This housing joins motor, spindle and handle of a biscuit joiner. Datum: where the motor's axis crosses the upright spindle's. Sizes in mm.

- Spindle's upper bearing: 10 x 8, centred on the datum. Motor bearing: 22 x 7, from 26 to 33 behind; its retainer takes two M3 screws from behind, one 16.5 left and 13 up, one 16.5 right and 13 down.
- Crown gear: 47 across, its teeth reaching to 4 below.
- Carriage below, joined 20 down: M4 screws 18.5 ahead at ±21 and 20 behind at ±20; 3 mm dowels 9 ahead at ±26. Its bearing must line up within 0.02.
- Motor barrel: mouth 72 square with 2.4 walls, 53 behind; screws at ±28, ±28.
- A 54 fan in that mouth blows forward; it needs 300 mm² of outlets.
- Handle: M8 screws from both sides, 34 behind, on faces 68 apart.
- Lock pin: 5 across, upright, 12.1 behind and 18.6 right; 450 N sideways.
- 150 N down on the handle; grease inside, dust outside.
- 40,000 a year.

Bearing seats, threads and a closed gear chamber in one light piece call for an aluminium A380 die casting, machined only where something fits. Slides form the fan chamber and the handle's screw holes.

The needle bearing's seat and the dowel holes are cut in one set-up, held to 0.02 mm. One dowel hole is a short slot that points at the other dowel, so scatter in their distance does no harm.

A wall between gear chamber and fan chamber carries the motor bearing and keeps grease from the air. Two curved slots on top and two straight ones below give about 360 mm² of outlet. Eight lips, 2 mm long, centre the barrel with 0.15 mm of play a side.

The handle's faces are milled, with M8 threads that run through 11 mm of metal and open into the fan chamber. The lock pin runs in a boss with 7.4 mm of reamed bore. An arrow cast on the dome shows which way the blade turns.

The model, in CadQuery:

```python
"""Gear case."""

import cadquery as cq
from math import atan2, copysign, cos, degrees, hypot, radians, sin, tan

CAST_DRAFT, MOULD_DRAFT, LEAST_DRAFT = 1.5, 1, 0.6
WALL = 2.5
NOSE_X, NOSE_R, CASE_HALF, JOINT_Z = -26.5, 20, 30, -20
FLANGE_FRONT, FLANGE_BACK, FLANGE_HALF, FLANGE_SCREW = 46, 53, 36, 28
HOOD_HALF, HOOD_TOP, AIR_SLOTS = 20, 38.5, (26.8, 32.6)
HANDLE_X = 34
PAD_HALF = 34
CASE_SCREWS = [(x, side * y) for x, y in ((-18.5, 21), (20, 20)) for side in (-1, 1)]
DOWELS, DOWEL_D, DOWEL_L, DOWEL_FLOAT = [(-9, -26), (-9, 26)], 3, 8, 0.3
LOCK_R = 22.2
LOCK_ANGLE = 57
LOCK_FLOOR = 3.4
LOCK_ROOF = -4
LOCK_PIN_D = 5
LOCK_WALL_Y = 7.8  # the wall between the lock button and the bevel pinion, at the top of its draft
CHAMBER_R = 24.5
NEEDLE_D, NEEDLE_L = 10, 8  # needle bearing HK0608
FRONT_BEARING_X = 26
BEARINGS = {"6201": (12, 18.4, 32, 10), "608": (8, 12.5, 22, 7), "607": (7, 10.8, 19, 6)}  # bore, inner ring, outside, width
MOTOR_RETAINER = (16.5, -13)
BARREL_WALL = 2.4


def polar(r, angle, u=0, v=0):
    return u + r * cos(radians(angle)), v + r * sin(radians(angle))


def lean(height, angle=CAST_DRAFT):
    return height * tan(radians(angle))


def poly(*points):
    """An outline through (u, v) or (u, v, corner radius)."""
    wire = cq.Wire.makePolygon([cq.Vector(*p[:2]) for p in points], close=True)
    for u, v, r in (p for p in points if len(p) == 3 and p[2]):
        corner = min(wire.Vertices(), key=lambda vertex: hypot(vertex.X - u, vertex.Y - v))
        wire = wire.fillet2D(r, [corner])
    return wire


def rect(u0, u1, v0, v1, r=0):
    u0, u1 = sorted((u0, u1))
    return poly((u0, v0, r), (u1, v0, r), (u1, v1, r), (u0, v1, r))


def centred(w, h, r=0, u=0, v=0):
    return rect(u - w / 2, u + w / 2, v - h / 2, v + h / 2, r)


def disc(d, u=0, v=0):
    return cq.Wire.makeCircle(d / 2, cq.Vector(u, v, 0), cq.Vector(0, 0, 1))


def slot(a, b, w):
    middle = ((a[0] + b[0]) / 2, (a[1] + b[1]) / 2)
    length = hypot(b[0] - a[0], b[1] - a[1])
    return cq.Workplane().pushPoints([middle]).slot2D(length + w, w, degrees(atan2(b[1] - a[1], b[0] - a[0]))).val()


def arc_slot(r, start, end, w, u=0, v=0):
    middle = (start + end) / 2
    return (
        cq.Workplane()
        .moveTo(*polar(r + w / 2, start, u, v))
        .threePointArc(polar(r + w / 2, middle, u, v), polar(r + w / 2, end, u, v))
        .threePointArc(polar(w / 2, end + 90, *polar(r, end, u, v)), polar(r - w / 2, end, u, v))
        .threePointArc(polar(r - w / 2, middle, u, v), polar(r - w / 2, start, u, v))
        .threePointArc(polar(w / 2, start - 90, *polar(r, start, u, v)), polar(r + w / 2, start, u, v))
        .wire()
        .val()
    )


def across(axis, at):
    """The workplane square to an axis; its u and v are the other two axes in their order."""
    if axis == "x":
        return cq.Workplane("YZ", origin=(at, 0, 0))
    if axis == "y":
        return cq.Workplane("XZ", origin=(0, at, 0))
    return cq.Workplane("XY", origin=(0, 0, at))


def place(outline, axis, at):
    return outline.moved(across(axis, at).plane.location)


def prism(outline, axis, start, end, draft=0):
    """The outline extruded along an axis from start to end, narrowing by draft."""
    length = start - end if axis == "y" else end - start
    return across(axis, start).newObject([place(outline, axis, start)]).toPending().extrude(length, taper=draft)


def drafted(points, start, end, draft):
    """A prism up z on an anticlockwise outline that has hollow corners or widens (draft below 0)."""
    inset, far = lean(end - start, draft), []
    for k, (u, v, *r) in enumerate(points):
        before, after = points[k - 1], points[(k + 1) % len(points)]
        a = cq.Vector(u - before[0], v - before[1]).normalized()
        b = cq.Vector(after[0] - u, after[1] - v).normalized()
        shift = inset / (1 + a.dot(b))
        radius = [q - copysign(1, a.cross(b).z) * inset for q in r]
        far.append((u - shift * (a.y + b.y), v + shift * (a.x + b.x), *radius))
    return cq.Workplane(obj=cq.Solid.makeLoft([place(poly(*points), "z", start), place(poly(*far), "z", end)], True))


def turned(*profile):
    """A profile of (radius, z) revolved about z."""
    return across("y", 0).newObject([place(poly(*profile), "y", 0)]).toPending().revolve(360, (0, 0), (0, 1))


PITCH = {3: 0.5, 4: 0.7, 5: 0.8, 6: 1, 8: 1.25}


def bore(at, way, d, depth, thread=0):
    """A drilled and reamed hole; a tapped one has its major diameter over the length of its thread."""
    core = (d - PITCH[d]) / 2 if thread else d / 2
    mouth = [(d / 2, 0), (d / 2, thread), (core, thread)] if thread else [(core, 0)]
    tool = turned((0, 0), *mouth, (core, depth), (0, depth + core * tan(radians(20))))
    return cq.Workplane(obj=tool.val().moved(cq.Plane(origin=at, normal=way).location))


LOCK_AT = polar(LOCK_R, LOCK_ANGLE)
MOTOR_RETAINER_X = FRONT_BEARING_X + BEARINGS["608"][3]
MOTOR_RETAINER_SCREWS = [(side * MOTOR_RETAINER[0], side * MOTOR_RETAINER[1]) for side in (-1, 1)]
FLANGE_SCREWS = [(y * FLANGE_SCREW, z * FLANGE_SCREW) for z in (1, -1) for y in (-1, 1)]
CASE_HOLES_BELOW = [bore((x, y, JOINT_Z), (0, 0, 1), 4, 13.2, 11) for x, y in CASE_SCREWS]
CASE_HOLES_BEHIND = [bore((MOTOR_RETAINER_X, y, z), (-1, 0, 0), 3, 7, 5.5) for y, z in MOTOR_RETAINER_SCREWS]
HANDLE_HOLES = [bore((HANDLE_X, side * PAD_HALF, 0), (0, -side, 0), 8, 16, 14) for side in (-1, 1)]
NEEDLE_BORE = bore((0, 0, -NEEDLE_L / 2), (0, 0, 1), NEEDLE_D - 0.02, NEEDLE_L + 1)  # R6, as a drawn cup needs in light alloy
DOWEL_DEPTH = DOWEL_L / 2 + 0.8
CASE_DOWELS = [bore((x, y, JOINT_Z), (0, 0, 1), DOWEL_D, DOWEL_DEPTH) for x, y in DOWELS]
DOWEL_SLOT = [(DOWELS[1][0], DOWELS[1][1] + side * DOWEL_FLOAT) for side in (-1, 1)]  # points at the other dowel, and takes up the scatter of their distance
LOCK_BORE = bore((*LOCK_AT, LOCK_ROOF), (0, 0, 1), LOCK_PIN_D, LOCK_FLOOR - LOCK_ROOF + 1)
DOME = [(-23.5, 9, -3.6, 0.3), (-21.5, 14.5, 0.3, 0.6), (-17.5, 19.3, 2.8, 1), (-9, 22.4, 5.4, 1.5), (3, 23.6, 9, 3), (13, 24.3, 12, 4.5), (23, 24.8, 14.7, 6), (33, 25, 17.2, 7.3)]  # x, half width, height of the edge, crown


def flange_front(z):
    return FLANGE_FRONT + lean(abs(z - JOINT_Z), LEAST_DRAFT)


def dome(wall=0):
    sections = []
    for k, (x, half, edge, crown) in enumerate(DOME):
        foot, half, edge = -12, half - wall, edge - wall
        side = half - lean(edge - foot, 8) + 1
        wire = (
            cq.Workplane()
            .moveTo(-side, edge)
            .threePointArc((0, edge + crown), (side, edge))
            .lineTo(half + 1, foot)
            .lineTo(-half - 1, foot)
            .close()
            .val()
        )
        wire = wire.fillet2D(5 - wall, [v for v in wire.Vertices() if v.Y > foot + 1])
        sections.append(place(wire, "x", x + wall * (k < 3)))
    return cq.Workplane(obj=cq.Solid.makeLoft(sections, bool(wall)))


def hood(wall=0):
    """Over the fan; with a wall, the air duct inside it."""
    wires = []
    for x, z, narrow in ((24, 12, 0), (41.5, HOOD_TOP + 1, 0.8)):
        front, half = x + 1.2 * wall, HOOD_HALF - wall - narrow
        wires.append(
            cq.Workplane(origin=(0, 0, z))
            .moveTo(front + 2.2, -half)
            .threePointArc((front, 0), (front + 2.2, half))
            .lineTo(FLANGE_BACK, half + wall / 6)
            .lineTo(FLANGE_BACK, -half - wall / 6)
            .close()
            .val()
        )
    top = prism(disc(180, 0, HOOD_TOP - 1.5 * wall - 90), "x", FLANGE_BACK, 20, MOULD_DRAFT if wall else 0)
    return cq.Workplane(obj=cq.Solid.makeLoft(wires, True)).intersect(top)


def air_slots():
    start, end = HANDLE_X + 8, 26
    slots = []
    for z in AIR_SLOTS:
        mouth = arc_slot(90, 80.5, 99.5, 2.8, 0, z - 90)
        bottom = arc_slot(90, 80.5, 99.5, 2.8 - 2 * lean(start - end, 1), 0, z - 90)
        slots.append(cq.Workplane(obj=cq.Solid.makeLoft([place(mouth, "x", start), place(bottom, "x", end)], True)))
    return slots


def handle_cores():
    return [prism(disc(6.2, HANDLE_X), "y", side * (PAD_HALF + 1), side * 22, MOULD_DRAFT) for side in (-1, 1)]


def gear_chamber():
    lock_boss = prism(disc(LOCK_PIN_D + 5.5, *LOCK_AT), "z", LOCK_FLOOR, LOCK_ROOF, 2)
    sides = [(-18, -17.5, 13), (12, -17.5, 3), (16, -15, 2), (23.5, -15, 2), (23.5, 15, 2), (16, 15, 2), (12, 17.5, 3), (-18, 17.5, 13)]
    upper = (
        dome(3)
        .intersect(drafted(sides, -8, 30, 2))
        .cut(prism(disc(NEEDLE_D + 7), "z", 30, -NEEDLE_L / 2, 2))
        .cut(prism(poly((-3.5, 10, 2), (16, LOCK_WALL_Y), (26, LOCK_WALL_Y), (26, 30), (-3.5, 30)), "z", 30, LOCK_FLOOR - 4.4, 2))
        .cut(lock_boss)
    )
    room = (
        turned((0, JOINT_Z), (CHAMBER_R, JOINT_Z), (CHAMBER_R - 0.3, -7.5), (20.5, -5), (16.5, -3), (9, -3), (8, -NEEDLE_L / 2), (0, -NEEDLE_L / 2))
        .cut(lock_boss)
        .union(upper)
    )
    back = prism(rect(2, CHAMBER_R + 0.1, -27.3, 27.3, 1.5), "z", JOINT_Z, LOCK_ROOF, MOULD_DRAFT)
    for x, y in CASE_SCREWS[2:]:
        back = back.cut(prism(disc(8.2, x, y), "z", JOINT_Z, LOCK_ROOF, -MOULD_DRAFT))
        back = back.cut(drafted([(x, y - 3), (30, y - 3), (30, y + 3), (x, y + 3)], JOINT_Z, LOCK_ROOF, -MOULD_DRAFT))
    return room.union(back)


def fan_chamber():
    room = (
        prism(centred(63, 63, 21), "x", FLANGE_BACK, FLANGE_FRONT + 3, 2)
        .union(prism(poly((-30.5, -17.4, 4), (30.5, -17.4, 4), (30.5, 3), (27.5, 17.4, 7), (-27.5, 17.4, 7), (-30.5, 3)), "x", FLANGE_FRONT + 3, FRONT_BEARING_X + 1.5, CAST_DRAFT))
        .union(hood(WALL))
        .cut(prism(disc(28.5), "x", FRONT_BEARING_X, MOTOR_RETAINER_X, 2))
    )
    for side, (y, z) in zip((-1, 1), MOTOR_RETAINER_SCREWS):
        room = room.cut(prism(slot((y / 2, z / 2), (1.1 * y, 1.2 * z), 7.8), "x", FRONT_BEARING_X, MOTOR_RETAINER_X, 2))
        room = room.cut(prism(rect(side * 22.5, side * 35, -7, 7, 3), "x", FRONT_BEARING_X, HANDLE_X + 7, 2))
    room = room.union(prism(disc(BEARINGS["608"][2] - 0.5), "x", MOTOR_RETAINER_X, FRONT_BEARING_X, CAST_DRAFT))
    room = room.union(prism(disc(17.5), "x", FRONT_BEARING_X, 21, CAST_DRAFT))
    for y, z in FLANGE_SCREWS:
        room = room.union(prism(disc(5, y, z), "x", FLANGE_BACK, FLANGE_FRONT, 1))
    for air_slot in air_slots():
        room = room.union(air_slot)
    for half, z in ((18, -23.5), (14, -28.5)):  # lower air outlets
        room = room.union(prism(slot((-half, z), (half, z), 3), "x", FLANGE_FRONT + 3, FLANGE_FRONT, CAST_DRAFT))
    return room


def gear_case_casting():
    outer_dome = dome()
    case = (
        prism(poly((NOSE_X, -CASE_HALF, NOSE_R), (30, -CASE_HALF), (30, CASE_HALF), (NOSE_X, CASE_HALF, NOSE_R)), "z", JOINT_Z, 6, CAST_DRAFT)
        .intersect(prism(poly((-30, JOINT_Z), (30, JOINT_Z), (30, 3), (-30, -4)), "y", -40, 40))
        .faces(">Z")
        .edges("not >X")
        .fillet(2.5)
        .union(outer_dome)
    )
    shoulder = (
        prism(poly((-31.5, JOINT_Z), (31.5, JOINT_Z), (30.5, 19.6, 9), (-30.5, 19.6, 9)), "x", 22, FLANGE_FRONT + 1)
        .intersect(prism(poly((22.5, JOINT_Z), (48, JOINT_Z), (48, 20), (24.5, 20)), "y", -40, 40))
        .faces("<X")
        .edges("not <Z")
        .fillet(4)
    )
    case = case.union(shoulder).union(hood())
    flange = prism(
        poly((FLANGE_HALF, JOINT_Z), (FLANGE_HALF - 0.7, FLANGE_HALF, 10), (0.7 - FLANGE_HALF, FLANGE_HALF, 10), (-FLANGE_HALF, JOINT_Z),
             (0.2 - FLANGE_HALF, -FLANGE_HALF, 10), (FLANGE_HALF - 0.2, -FLANGE_HALF, 10)), "x", FLANGE_FRONT, FLANGE_BACK
    ).intersect(prism(poly(*((flange_front(z), z) for z in (-40, JOINT_Z, 40)), (FLANGE_BACK, 40), (FLANGE_BACK, -40)), "y", -40, 40))
    case = case.union(flange)
    for angle, side in ((90 * k, side) for k in range(4) for side in (-1, 1)):  # lips that centre the barrel
        lip = rect(side * 18.5, side * 22.5, 31.2, FLANGE_HALF - BARREL_WALL - 0.15, 0.6)
        lip = lip.rotate(cq.Vector(0, 0, 0), cq.Vector(0, 0, 1), angle)
        case = case.union(prism(lip, "x", FLANGE_BACK, FLANGE_BACK + 2, 3))
    pads = prism(
        poly((23, JOINT_Z), (FLANGE_FRONT + 1, JOINT_Z), (FLANGE_FRONT + 1, 11), (26, 11, 9)), "y", -36, 36
    ).intersect(prism(centred(200, 2 * PAD_HALF + 1.6), "z", JOINT_Z, 12, LEAST_DRAFT))
    case = case.union(pads)
    # the blade's way of turning
    arrow = prism(
        poly((-12, 9.5), (-13, 3), (-13, -6), (-11.5, -14.5), (-7, -13.5), (-8.5, -6), (-8.5, 2), (-4, 3.5)), "z", 0, 20
    ).intersect(outer_dome.translate((0, 0, 0.4)))
    case = case.union(arrow)
    case = case.cut(drafted([(0.2, 14.4, 3), (22.3, 9.2, 6), (22.3, 40), (0.2, 40)], LOCK_FLOOR, 22, -3))  # room for the lock button
    for core in (gear_chamber(), fan_chamber(), *handle_cores()):
        case = case.cut(core)
    for x, y in CASE_SCREWS:
        case = case.cut(prism(disc(3, x, y), "z", JOINT_Z, JOINT_Z + 9, 2))
    return case.cut(prism(disc(NEEDLE_D - 1), "z", -NEEDLE_L / 2, NEEDLE_L / 2, 3))


def make_gear_case():
    case = gear_case_casting().cut(prism(disc(BEARINGS["608"][2]), "x", MOTOR_RETAINER_X, FRONT_BEARING_X))
    for side in (-1, 1):
        case = case.cut(prism(rect(15, HANDLE_X + 10, -30, 30), "y", side * PAD_HALF, side * 40))
    for hole in (NEEDLE_BORE, LOCK_BORE, *CASE_DOWELS, *CASE_HOLES_BELOW, *CASE_HOLES_BEHIND, *HANDLE_HOLES):
        case = case.cut(hole)
    return case.cut(prism(slot(*DOWEL_SLOT, DOWEL_D), "z", JOINT_Z, JOINT_Z + DOWEL_DEPTH))


result = make_gear_case()
```
